This part carries ultrapure water and hot acids through a panel and joins a PFA tube of 15.85 mm bore at each end; we need 5,000 a year, with wetted faces to Ra 0.3 µm, and our moulded walls are sound only to 4 mm. The datum is the front of a flat 1 to 10 mm panel with a 37 mm hole, clamped from behind by a 9 mm thick M36 x 1.5 nut that is unthreaded for 1 mm at each face. M30 x 2 nuts run home at -8 and +24 mm, and each clamps a tube cuff (20 mm inside, 1.5 mm wall, 10 mm long) with a seat 30 degrees from square that meets a 19.3 mm hole 25.5 mm from its mouth; on the cuff the nut must stand 1.5 mm off home, under 1.0 MPa at 20 °C (the rating falls with heat, to about 0.14 MPa at 175 °C) and 1.6 N m, while an open spanner holds this part.

PFA withstands the acids and the heat. The M36 thread round a 16 mm bore, close to the tube's, makes a 10 mm wall, which would void in a mould, so I turn the part from rod and mill its 41 mm hexagon flange. Each 20 mm nose ends in a cone 30 degrees from square, matching the nut's seat, so the cuff is squeezed between parallel faces. The cone's rim is rounded to 1 mm to spare the tube. At 1.0 MPa and 20 °C the nose's 2 mm wall sees 4.6 MPa, a third of yield. Hot PFA is much weaker, so the line's pressure must come down with heat: at 175 °C and 0.14 MPa the wall sees 0.6 MPa.

The noses are 12 mm long, so a 10 mm cuff stops short of the thread. Each thread has a relief and a lead-in. Beside the flange a plain 36 mm pilot, 1 mm long, comes before the relief; without it the body could sit 1.6 mm off centre in thin sheet. The bore's lips are rounded to 0.2 mm.

CAD program (OpenSCAD, mm):

```openscad
// Body. z = 0 is its middle; the panel's front is at z = -8 and its back faces +z.

$fn = 96;

LENGTH = 117;  // without tubes, both cap nuts run home
SEAT_ANGLE = 30;  // of both cones, from square to the axis
SEAT_SLOPE = tan(SEAT_ANGLE);
BORE_D = 16;
LIP_R = 0.2;
NOSE_D = 20;
NOSE_L = 12;
TIP_D = 16.8;
RIM_R = 1;
CONE_L = (NOSE_D - TIP_D) / 2 * SEAT_SLOPE;
CAP_D = 30;
CAP_L = 14;
CAP_RELIEF_D = 27.2;
CAP_RELIEF_L = 3;
CAP_LEAD_IN = (CAP_D - CAP_RELIEF_D) / 2;
INNER_R = 0.8;  // hidden inside corners
NUT_L = 42.5;
STOP_Z = LENGTH / 2 - NUT_L;
TIP_Z = STOP_Z + CAP_L + NOSE_L;
COLLAR_D = 37;
COLLAR_L = 1;
FLANGE_AF = 41;
FLANGE_L = 7;
CORNER_R = 1;
PANEL_Z = -STOP_Z + COLLAR_L + FLANGE_L;
PANEL_D = 36;
NECK_D = 33.8;  // passes through the lock nut's thread
NECK_L = 2;
PILOT_L = 1;  // a plain land at the flange centres the body in thin sheet
PILOT_RAMP_L = 0.6;
RELIEF_FLOOR_L = 0.7;
PANEL_THREAD_Z = PANEL_Z + PILOT_L + PILOT_RAMP_L + RELIEF_FLOOR_L;
PANEL_LEAD_IN = (PANEL_D - NECK_D) / 2;
eps = 0.01;

// Points of an arc from angle a0 to a1
function arc(centre, r, a0, a1, steps = 12) =
    [for (i = [0:steps]) let (a = a0 + (a1 - a0) * i / steps)
        centre + r * [cos(a), sin(a)]];

// Collar, pilot, thread relief, panel thread and neck
module core() {
    rotate_extrude()
        polygon([
            [0, -STOP_Z], [COLLAR_D / 2, -STOP_Z], [COLLAR_D / 2, PANEL_Z],
            [PANEL_D / 2, PANEL_Z], [PANEL_D / 2, PANEL_Z + PILOT_L],
            [NECK_D / 2, PANEL_THREAD_Z - RELIEF_FLOOR_L], [NECK_D / 2, PANEL_THREAD_Z],
            [PANEL_D / 2, PANEL_THREAD_Z], [PANEL_D / 2, STOP_Z - NECK_L - PANEL_LEAD_IN],
            [NECK_D / 2, STOP_Z - NECK_L], [NECK_D / 2, STOP_Z], [0, STOP_Z]
        ]);
}

module flange() {
    translate([0, 0, PANEL_Z - FLANGE_L])
        linear_extrude(FLANGE_L)
            offset(r = CORNER_R) offset(delta = -CORNER_R)
                circle(r = FLANGE_AF / 2 / cos(30), $fn = 6);
}

// Relief, cap thread and nose
module end() {
    thread_end_z = STOP_Z + CAP_L;
    rim_turn = 90 - SEAT_ANGLE;
    rim_centre = [NOSE_D / 2 - RIM_R, TIP_Z - CONE_L - RIM_R * tan(rim_turn / 2)];
    rotate_extrude()
        polygon(concat(
            [
                [0, STOP_Z - eps], [CAP_RELIEF_D / 2, STOP_Z - eps],
                [CAP_RELIEF_D / 2, STOP_Z + CAP_RELIEF_L],
                [CAP_D / 2, STOP_Z + CAP_RELIEF_L],
                [CAP_D / 2, thread_end_z - CAP_LEAD_IN],
                [CAP_D / 2 - CAP_LEAD_IN, thread_end_z]
            ],
            arc([NOSE_D / 2 + INNER_R, thread_end_z + INNER_R], INNER_R, 270, 180),
            arc(rim_centre, RIM_R, 0, rim_turn),
            [[TIP_D / 2, TIP_Z], [0, TIP_Z]]
        ));
}

// Bore with rounded lips
module bore() {
    lip_x = BORE_D / 2 + LIP_R;
    rotate_extrude()
        polygon(concat(
            [[0, -TIP_Z - eps], [lip_x, -TIP_Z - eps]],
            arc([lip_x, -TIP_Z + LIP_R], LIP_R, 270, 180),
            arc([lip_x, TIP_Z - LIP_R], LIP_R, 180, 90),
            [[lip_x, TIP_Z + eps], [0, TIP_Z + eps]]
        ));
}

difference() {
    union() {
        core();
        flange();
        end();
        mirror([0, 0, 1]) end();
    }
    bore();
}
```
